Technicians need to reach the fuses and plugs inside a rental robot's pedestal without taking its side panel off. A cover is wanted for the opening in that panel. Datum: the opening's centre, on the panel's outer face.

- Opening: 280 mm wide, 190 mm high, corners R12.
- M4 threads in the panel: 149 mm to each side, 80 mm above and below the centre.
- Flat panel surface around it: 185 mm to each side, 150 mm up, 120 mm down.
- A stop button above must stay free to strike, so nothing may stand out by more than 10 mm.
- The cover is handled often, by bare hands.
- No load but a hand leaning on it; no seal against water is asked.
- The piece is too large for the shop's deburring drum.
- Annual quantity: 150.

The panel round the opening is flat, so a flat plate laid on it closes it with no hinge, frame or bend. It is laser-cut from 1.2 mm DC01, 316 x 210 mm. It overlaps the opening by 18 mm at the sides, where the screws are, and by 10 mm above and below.

The four holes are 4.5 mm, plain clearance for M4. They lie in the middle of the side overlap, 9 mm from the door's edge and 9 mm from the opening. With only the sheet's thickness and low screw heads standing out, nothing gets in the way of the stop button.

The corners are rounded to R10 so they don't catch a sleeve. Since the door is taken off often, its outline is brushed to 0.3 mm on both faces before painting. That also helps the paint hold at the edge.

The model, in build123d:

```python
"""Service door."""

from functools import cache
from build123d import *

QUARTERS = [(1, -1), (-1, -1), (1, 1), (-1, 1)]
CLEAR = {3: 3.4, 4: 4.5, 5: 5.5, 6: 6.6, 8: 9}  # clearance holes, ISO 273
SHEET_EDGE = 0.3
SCREW_RIM = 40  # a hole with a shorter rim than this takes a screw, pin or clinch nut, and stays square
PANEL_T = 1.2
DOOR = (316, 210)
DOOR_SCREWS = [(sx * 149, sy * 80) for sx, sy in QUARTERS]


def circles(points, d):
    with Locations(*points):
        Circle(d / 2, mode=Mode.SUBTRACT)


def break_sheet_edges(part, size):
    """Breaks the cut edges on both faces, other than those of screw holes; at size 0 the sheet stays as cut."""
    if size:
        beside = {}
        for face in part.faces():
            for edge in face.edges():
                beside.setdefault(edge, []).append(face)
        skin, cut = list(part.faces().filter_by(GeomType.PLANE).sort_by(SortBy.AREA)[-2:]), []
        for face in skin:
            for edge in face.edges():
                other, middle = next(f for f in beside[edge] if f != face), edge @ 0.5
                if face.normal_at(middle).dot(other.normal_at(middle)) > 0.99:
                    skin += [other] * (other not in skin)
                elif not edge.is_closed or edge.length > SCREW_RIM:
                    cut.append(edge)
        chamfer(cut, size)


@cache
def make_service_door(edge=SHEET_EDGE):
    """It opens on the fuses"""
    with BuildPart() as part:
        with BuildSketch():
            RectangleRounded(*DOOR, 10)
            circles(DOOR_SCREWS, CLEAR[4])
        extrude(amount=PANEL_T)
        break_sheet_edges(part, edge)
    return part.part


result = make_service_door()
```
